- Spreads the force of four springs into a heated platen below it, and carries the bolts from which that platen hangs.
- Datum: plate centre, x right, y rearward.
- Platen: four M4 screws pass down at (±57, ±36), through an insulating sheet and spacers 10 mm across and 4 mm high.
- Shoulder bolts, M5 thread, screw in from above at (±50, ±18). Springs of 13 mm outside diameter stand around them.
- Sensor flag on top: M3 screws at (−36, 18) and (−36, 36).
- Must pass through: a 10 mm lead screw at the centre; a probe 8 mm across at (−13, 14); a hex key at (±32, −34); a cut-out, earth lug and their wires over x 8 to 47, from y 29 to the rear.
- Room: guide rods at x 0, y ±55, whose 16 mm clips reach in to y ±47.
- Load: 80 N a spring, 250 N in a stall.
- Platen at up to 200 °C.
- 1,000 a year.

The springs push at y ±18 and the spacers hold at y ±36, so the plate bends between them. At 320 N the moment is 160 x 18 = 2,880 N mm. The section through the bolt, probe and flag holes is about 108 x 6 mm, so the stress there is 4.4 MPa, and about 14 MPa in a stall. The weakest place is the 16 mm strip beside the notch, which carries one spacer's 80 N on a lever of 9 mm: 720 N mm, or 7.5 MPa, and about 23 MPa in a stall. Cold 6061-T6 yields at about 240 MPa, so the strip holds with plenty to spare for the warmth. The 6 mm thickness is there for the M5 threads, which get 7.5 turns.

Aluminium 6061-T6 keeps the moving head light and bears the warmth. The plate is 130 x 90 mm, which leaves 2 mm to the rod clips.

The outline is laser-cut together with a 14 mm centre hole, a 12 mm probe hole, 6 mm key holes and a notch open to the rear edge. The notch lets the cut-out's wires leave without being threaded through. M5 and M3 holes are drilled and tapped afterwards, because a laser-cut wall makes a poor thread.

CAD program (FreeCAD, mm):

```python
"""Backing plate."""

import FreeCAD as App
import Part
from FreeCAD import Vector


def grid(xs, ys):
    return [(x, y) for x in xs for y in ys]


def four(x, y, about=(0, 0)):
    return grid((about[0] - x, about[0] + x), (about[1] - y, about[1] + y))


def pair(x, about=(0, 0)):
    return [(about[0] - x, about[1]), (about[0] + x, about[1])]


PLATEN = (130, 90, 14)
BACKING_T = 6
PLATEN_SCREWS = four(57, 36)
SPRINGS = four(50, 18)
HEATER_X = 32
CUTOUT_AT = (HEATER_X, 37)
PROBE_AT = (-13, 14)
HEATER_SCREWS = pair(HEATER_X, (0, -34))
SCREW_D = 10
FLAG_SCREWS = [(-36, 18), (-36, 36)]
CLEAR = {3: 3.4, 4: 4.5}
CENTRE = [(0, 0)]


def rods(d, t, at=CENTRE):
    return [Part.makeCylinder(d / 2, t, Vector(x, y, 0)) for x, y in at]


def block(w, l, t, r, at=(0, 0)):
    box = Part.makeBox(w, l, t, Vector(at[0] - w / 2, at[1] - l / 2, 0))
    upright = [e for e in box.Edges if e.BoundBox.ZLength > t / 2]
    return box.makeFillet(r, upright)


def head_openings(t):
    """What insulator and backing plate share: room for lead screw, probe, cut-out, earth lug and the key to the heaters' set screws."""
    return (
        rods(SCREW_D + 4, t)
        + rods(CLEAR[4], t, PLATEN_SCREWS)
        + rods(6, t, HEATER_SCREWS)
        + rods(12, t, [PROBE_AT])
        + [block(43, 40, t, 2, (27.5, CUTOUT_AT[1] + 10))]
    )


plate = block(PLATEN[0], PLATEN[1], BACKING_T, 4)
openings = head_openings(BACKING_T)
openings += rods(5, BACKING_T, SPRINGS)
openings += rods(3, BACKING_T, FLAG_SCREWS)

result = plate.cut(openings)
Part.show(result)
```
